This is the floor of a palletizing robot's turning frame; 150 a year. Datum: the turning axis, x right, y forward, angles anticlockwise from x seen from above.

From below it sits on a reducer with a 310 mm pilot, a 370 mm flange and 16 M12 screws on 340 mm. Two side walls, with inner faces at x = ±212, stand against its edges from y = -130 to 270 and carry everything above. A stop lug, up to 39 mm wide, is welded underneath at 120 degrees, from radius 245 to 295. Two M18 x 1 switches look down at radius 215, at 120 and 150 degrees. A belt pulley of 114 mm radius, on an axis at (120, -300), must pass upward beside the plate.

Load: 11 kN m tilting and 3.8 kN m turning. Indoors, dusty.

Everything above is squared from this plate, so it needs one true seat and two true sides. I laser-cut it from 25 mm S235 and weld the stop lug on first. Then the reducer's seat and pilot and both sides are milled in one set-up, after the weld has done its pulling.

The seat is a recess 372 mm across and 2 deep round a 310.2 mm bore. Tilting puts about 4 x 11,000 / (16 x 0.34) = 8.1 kN on the worst M12 screw, which is light.

The walls are screwed to the edges: six M12 threads and two 10 mm dowels a side. In 25 mm plate an M12 thread keeps 6.5 mm of steel above and below.

The front edge at y = 270 covers the lug's outer corner by 5 mm. The right rear corner is cut on a slant that passes 120 mm from the pulley's axis, so the pulley clears by 6. Four 6.6 mm holes hold the plate on the mill.

The model, in CadQuery:

```python
"""Base plate. Drawn from below, as it is milled: z runs down from the frame's floor, and x to the left."""

import math
import cadquery as cq

PITCH = {3: 0.5, 4: 0.7, 5: 0.8, 6: 1, 8: 1.25, 10: 1.5, 12: 1.75, 16: 2, 17: 1, 18: 1, 25: 1.5, 28: 1.5, 30: 1.5, 32: 1.5}  # 17 and up are fine threads
CLEAR = {3: 3.2, 4: 4.5, 5: 5.5, 6: 6.6, 8: 9, 10: 11, 12: 13.5}
FIT = 0.03  # comes off the diameter of a dowel's hole, for the press fit
PILOT_PLAY = 0.2
DRILL_POINT = 0.3  # of the diameter, at 118 degrees
DOWEL = 10
DOWEL_DEPTH = 16
EDGE_THREAD = 23
REDUCER_PILOT = 310
REDUCER_FLANGE = 370
REDUCER_PCD = 340
REDUCER_SCREWS = 16
DOG_ANGLE = 120
CAM_RADIUS = 215
SWING_SWITCH_ANGLE = 150
BASE_T = 25
BASE_SEAT = 2
BASE_BACK = -260
BASE_FRONT = 270
FRAME_HALF = 212
SIDE_HEEL = -130
BASE_FIXINGS = (12, (-110, -60, -10, 150, 200, 250), (-85, 225))
BASE_CLAMPS = (170, -125, 235)
SWITCH_D = 18


def polar(r, angle):
    return (r * math.cos(math.radians(angle)), r * math.sin(math.radians(angle)))


SWING_SWITCHES = [polar(CAM_RADIUS, angle) for angle in (SWING_SWITCH_ANGLE, DOG_ANGLE)]
SIDES = (-1, 1)


def dowel_hole(d=DOWEL, depth=DOWEL_DEPTH):
    """Reamed for a press fit; a blind one ends in the drill's point."""
    r = (d - FIT) / 2
    return (
        cq.Workplane("XZ")
        .polyline([(0, 0), (r, 0), (r, -depth), (0, -depth - DRILL_POINT * d)])
        .close()
        .revolve(360, (0, 0, 0), (0, 1, 0))
        .val()
    )


def edge_holes(body, fixings, side):
    """Threads and dowel holes in an edge that a side plate is screwed to."""
    thread, screws, dowels = fixings
    edge = cq.Plane(origin=(side * FRAME_HALF, 0, BASE_T / 2), xDir=(0, 1, 0), normal=(side, 0, 0))
    screw_points = [(y, 0) for y in screws]
    return (
        body.copyWorkplane(cq.Workplane(edge))
        .pushPoints(screw_points)
        .hole(thread, EDGE_THREAD)
        # a blind thread is drilled three pitches deeper
        .pushPoints(screw_points)
        .hole(round(thread - PITCH[thread] + 0.01, 1), EDGE_THREAD + 3 * PITCH[thread])
        .pushPoints([(y, 0) for y in dowels])
        .eachpoint(dowel_hole(), True, "cut")
    )


def clamp_holes(x, *rows):
    return [(s * x, y) for s in SIDES for y in rows]


# Its right rear corner is cut back for the lift's pulley.
plate = (
    cq.Workplane("XY")
    .polyline([
        (FRAME_HALF, BASE_FRONT),
        (-FRAME_HALF, BASE_FRONT),
        (-FRAME_HALF, SIDE_HEEL - 4),
        (103, BASE_BACK),
        (FRAME_HALF, BASE_BACK),
    ])
    .close()
    .extrude(BASE_T)
    .edges("|Z")
    .edges(cq.selectors.NearestToPointSelector((103, BASE_BACK, BASE_T / 2)))
    .fillet(40)
)

plate = (
    plate.faces(">Z")
    .workplane(origin=(0, 0, BASE_T))
    .cboreHole(REDUCER_PILOT + PILOT_PLAY, REDUCER_FLANGE + 2, BASE_SEAT)
    .polarArray(REDUCER_PCD / 2, 180 / REDUCER_SCREWS, 360, REDUCER_SCREWS)
    .hole(CLEAR[12])
    .pushPoints([(-x, y) for x, y in SWING_SWITCHES])
    .hole(SWITCH_D)
    .pushPoints(clamp_holes(*BASE_CLAMPS))
    .hole(CLEAR[6])
)

for s in SIDES:
    plate = edge_holes(plate, BASE_FIXINGS, s)

result = plate
```
